A classroom robot needs grip on tables, smooth floors and short carpet from a tyre that goes on without glue. Its rim is 99 mm across and 29 wide, with 2 mm flanges, a 25 mm channel between them and a narrow rib in the middle of the channel that is 96 mm across; the axle runs 55 mm above the floor. In normal driving the wheel carries 5 N and pushes with up to 3.4 N, a leaning child adds 80 N, and 16,000 tyres are needed a year.

Pushing 3.4 N with 5 N on the wheel asks for a friction of about 0.7. Natural rubber can give that on clean floors, and it stretches over the rim's flange and springs back. It is pressed in a mould that parts round the middle of the tread.

The bore is 97.6 mm, 1.4 under the rim, so the tyre grips by its own tension. An inner band reaches down to 94.6 mm and fills the channel's width between the flanges, which keeps the tyre from walking off sideways. The central rib carries the band.

The tread is crowned, 110 mm across in the middle and 108.6 at its edges. Each shoulder has 24 notches 4.3 mm wide and 24 narrow sipes between them. They are about 1 mm deep or less, so 5 mm of rubber or more remains below.

CAD program (CadQuery, mm):

```python
"""Tyre."""

import cadquery as cq

WALL = 2
FIT = 0.1  # play a side between mouldings
AXLE_Z = 55
RIM_R = 49.5
RIM_IN = 9.8
RIM_OUT = -19.2
BEAD_R = 48
TYRE_R, TYRE_EDGE_R, TYRE_W, TREAD_W, TYRE_BREAK = AXLE_Z, 54.3, 28, 26.4, 0.6
TYRE_STRETCH = 0.7  # its bore is moulded so much a side under the rim
TREADS, TREAD_FLOOR_R, TREAD_LINE_W, TREAD_LINE_DEPTH = 24, 53.8, 0.6, 0.25  # a fine line runs round the middle
TREAD_CUTS = [(4.3, 6.8, 0), (1.1, 3.3, 180 / TREADS)]  # notch and sipe: width, distance from the middle, angle


def make_tyre():
    edge, bead, bore = TREAD_W / 2, (RIM_IN - RIM_OUT) / 2 - WALL - FIT, RIM_R - TYRE_STRETCH
    side = [
        (TYRE_EDGE_R, edge - TYRE_BREAK),
        (TYRE_EDGE_R - TYRE_BREAK, edge),
        (bore, TYRE_W / 2),
        (bore, bead),
        (BEAD_R - TYRE_STRETCH, bead - 0.2),
    ]
    tyre = (
        cq.Workplane("XZ")
        .moveTo(TYRE_EDGE_R, TYRE_BREAK - edge)
        .threePointArc((TYRE_R, 0), side[0])
        .polyline(side[1:] + [(r, -z) for r, z in side[::-1]], includeCurrent=True)
        .close()
        .revolve(360, (0, 0, 0), (0, 1, 0))
    )
    line = (
        cq.Workplane("XZ")
        .moveTo(TYRE_R + TREAD_LINE_W / 2 - TREAD_LINE_DEPTH, 0)
        .circle(TREAD_LINE_W / 2)
        .revolve(360, (0, 0, 0), (0, 1, 0))
    )
    tyre = tyre.cut(line)
    for way in (-1, 1):
        for width, start, angle in TREAD_CUTS:
            floor_r = TREAD_FLOOR_R + (start < edge / 3) * 0.4
            cuts = (
                cq.Workplane("XY", origin=(0, 0, way * start))
                .polarArray(floor_r + WALL / 2, angle + 2, 360, TREADS)
                .rect(WALL, width)
                .extrude(way * edge)
            )
            tyre = tyre.cut(cuts)
    return tyre


result = make_tyre()
```
